This rotor body carries four swinging buckets at 4,000 rpm; 1,000 a year. Heights count from the plane where the drive cone measures 28 mm.

Drive: the cone narrows upward by 1 in 5 on the diameter and ends at 22 mm, with an M10 stud above. A 5 x 36 mm cross pin at 11 mm drives the rotor. The nut's flange, 30 mm wide and 14 mm high, stays captive under a 56 mm cap and lifts the rotor when undone. Four M3 screws hold the cap, at 22 mm radius and 45° to the cross pin.

Buckets: their pivots lie at 20 mm, 114 mm from the axis, on pins with 18 mm shanks. Each bucket is 111 mm wide and bears on its pins 53 mm either side of its middle. It pulls 0.7 x 419² x 0.14 = 17 kN. Swung out, its tube caps are 74 mm wide at 60 mm from the axis, or 87 mm at 65 mm.

Four 6 x 3 mm magnets face down at 22 mm radius, at 60°, 120°, 240° and 300° from the cross pin; a sensor in the motor reads their spacing as the rotor's code. Ethanol is used for wiping. We have no solution-treatment furnace.

Aluminium 7075 is strong for its weight, and plate can be bought already in T6, so no furnace is needed. The cross is milled from 40 mm plate and balanced.

Each bucket hangs between two prongs 112 mm apart. The arms run at 45° between buckets, where neighbouring pulls add up along the arm: 8.6 x √2 = 12.2 kN. The cross's own end beyond the narrow part adds 0.415 x 419² x 0.1125 = 8.2 kN, and its two steel pins 0.136 x 419² x 0.127 = 3.0 kN. That makes 23.4 kN, or 32.5 MPa on 18 x 40 mm. This narrow arm leaves over 5 mm beside the tube caps once they are swung out, and about 3 mm as the 74 mm wide set passes it, some 60° out.

The prongs are thicker, 26 mm, because the bucket pulls 16 mm inside their middle and bends them. Beside the pin bore that gives 8,600/572 + 138,000/2,479 = 71 MPa; the pin and the prong's tip add under 10 MPa at speed.

The nut seats at 24 mm, 2 mm above the cone's end, so it clamps the rotor. Its recess is 16 mm deep: undone, the flange rises 2 mm, meets the cap and draws the rotor off. A slot 6 mm wide and 15 mm deep takes the drive pin. Four pockets hold the magnets.

The model, in CadQuery:

```python
"""Rotor cross."""

from math import cos, hypot, radians, sin
import cadquery as cq

CONE_R = 14
TAPER = 0.1
DOG_L = 36
PIVOT_R = 114
CROSS_H = 40
CROSS_TIP = 134
FORK_GAP = 56
PRONG = 26
ARM_W = 18
NUT_SEAT = 24
NUT_ROOM = 32
ARM_HOLE = 96
PIN_D = 18
CAP_SCREWS = (22, 45, 360, 4)  # radius, first angle, sweep, count
DOG_SLOT = (6, 15)
MAGNETS, MAGNET_SEAT = [(22 * cos(radians(turn)), 22 * sin(radians(turn))) for turn in (60, 120, 240, 300)], (6.1, 3.2)  # their spacing is the rotor's code


def cross_body():
    """The cross without its holes; its corners are (x, y, radius)."""
    back, root = FORK_GAP + PRONG, ARM_W * sin(radians(45))
    half = [(FORK_GAP + root, FORK_GAP, 40), (CROSS_TIP, FORK_GAP, 3), (CROSS_TIP, back, 8)]
    corners = [(root, 0, 49), *half, (back, back, 30)]
    quarter = [*[(x, -y) for x, y, r in half[::-1]], *[(x, y) for x, y, r in corners]]
    points = []
    for _ in range(4):
        points += quarter
        quarter = [(-y, x) for x, y in quarter]
    body = cq.Workplane("XY").polyline(points).close().extrude(CROSS_H)
    # each kind of corner has its own distance from the axis
    for x, y, radius in corners:
        body = (
            body.edges("|Z")
            .filter(lambda e: abs(hypot(e.Center().x, e.Center().y) - hypot(x, y)) < 0.01)
            .fillet(radius)
        )
    return body


cross = cross_body().cut(
    cq.Workplane(obj=cq.Solid.makeCone(CONE_R, CONE_R - NUT_SEAT * TAPER, NUT_SEAT))
)

# the dog stays in this slot until the nut is off its stud
cross = cross.cut(
    cq.Workplane("XY").slot2D(DOG_L + DOG_SLOT[0], DOG_SLOT[0]).extrude(DOG_SLOT[1])
)
cross = cross.cut(
    cq.Workplane("XY").pushPoints(MAGNETS).circle(MAGNET_SEAT[0] / 2).extrude(MAGNET_SEAT[1])
)

top = cq.Workplane("XY", origin=(0, 0, CROSS_H))
cross = (
    cross.copyWorkplane(top)
    .pushPoints([(0, 0)])
    .circle(NUT_ROOM / 2)
    .cutBlind(-(CROSS_H - NUT_SEAT))
    .copyWorkplane(top)
    .polarArray(*CAP_SCREWS)
    .hole(3, 8)
    .copyWorkplane(top)
    .polarArray(*CAP_SCREWS)
    .hole(2.5, 10)
    .copyWorkplane(top)
    .polarArray(ARM_HOLE, 45, 360, 4)
    .hole(8)
)

for plane in ("XZ", "YZ"):
    pins = (
        cq.Workplane(plane, origin=(0, 0, CROSS_H / 2))
        .pushPoints([(PIVOT_R, 0), (-PIVOT_R, 0)])
        .circle(PIN_D / 2)
        .extrude(FORK_GAP + PRONG + 2, both=True)
    )
    cross = cross.cut(pins)

result = cross
```
